When a kerb or pipe pushes a rubber track up between its wheels, something must back it. Two runners do that on each track, one on either side of its guide lugs.

Take the track's centre line and the inner face of its band as the datum, with the middle between the wheels as zero along it. The band is 75 mm wide. The lugs are 13 wide and 14 high and run along the centre line. A bracket 400 long has its underside 22 above the band, with clearance holes for M4 screws 18 off the centre line, at -130, 0 and 130; the bracket is of painted aluminium, 4 thick, and welded to the robot's hull. The track must run free on flat ground.

Worst case, half of a 100 kg robot rests on one track: about 250 N per runner, sliding at 0.5 m/s in mud. The area is a Zone 1 explosive atmosphere, so no sparks and no static charge. 160 a year.

The runner rubs on rubber in mud, so it should be slippery, take up hardly any water and never spark. Acetal does that, in an antistatic grade for the explosive atmosphere. A metal runner would wear the band faster.

On paint, though, even an antistatic grade would keep its charge, and the screws are no sure way out for it, with thread lock on their threads and paint under their heads. The bracket's designer is therefore asked to mask its underside from the paint in a strip 17 wide along the whole of each runner, which leaves 1 mm to spare on either side. There the screws pull the acetal against bare metal and the charge drains to the hull. A bare spot round one hole would not be enough, as the stiff bar would rest on the paint beside it and bridge the spot.

The section is 15 wide and 20 high. Under the bracket this leaves 2 mm above the band, so the track touches only when something lifts it. At 18 off the centre line the runner's inner face is 4 mm from the lugs.

Both ends are sawn to a ramp that rises at 35 degrees to the band. The lower face is 347 long and the upper 405, so a lifted track meets a slope and not an edge.

Flat bar is sawn to length and shape, and three holes are drilled and tapped M4 right through in a jig. An M4 x 12 screw engages 8 mm. The piece is the same from left and right, so one kind serves everywhere.

The part in CadQuery (millimetres):

```python
"""Skid shoe. x runs along the track and z up; the origin is the middle of the bar, 12 above the band and 18 off the track's centre line."""

from math import radians, tan
import cadquery as cq

SHOE_SIZE = (376, 15, 20)
SHOE_RAMP = 55
SHOE_SCREWS = [(x, 0) for x in (-130, 0, 130)]

length, width, height = SHOE_SIZE
lead = height / 2 * tan(radians(SHOE_RAMP))

result = (
    cq.Workplane("XZ")
    .polyline([(i * (length / 2 + j * lead), j * height / 2) for i, j in ((-1, -1), (1, -1), (1, 1), (-1, 1))])
    .close()
    .extrude(width / 2, both=True)
    .faces(">Z")
    .workplane(origin=(0, 0, 0))
    .pushPoints(SHOE_SCREWS)
    .hole(4)
)
```
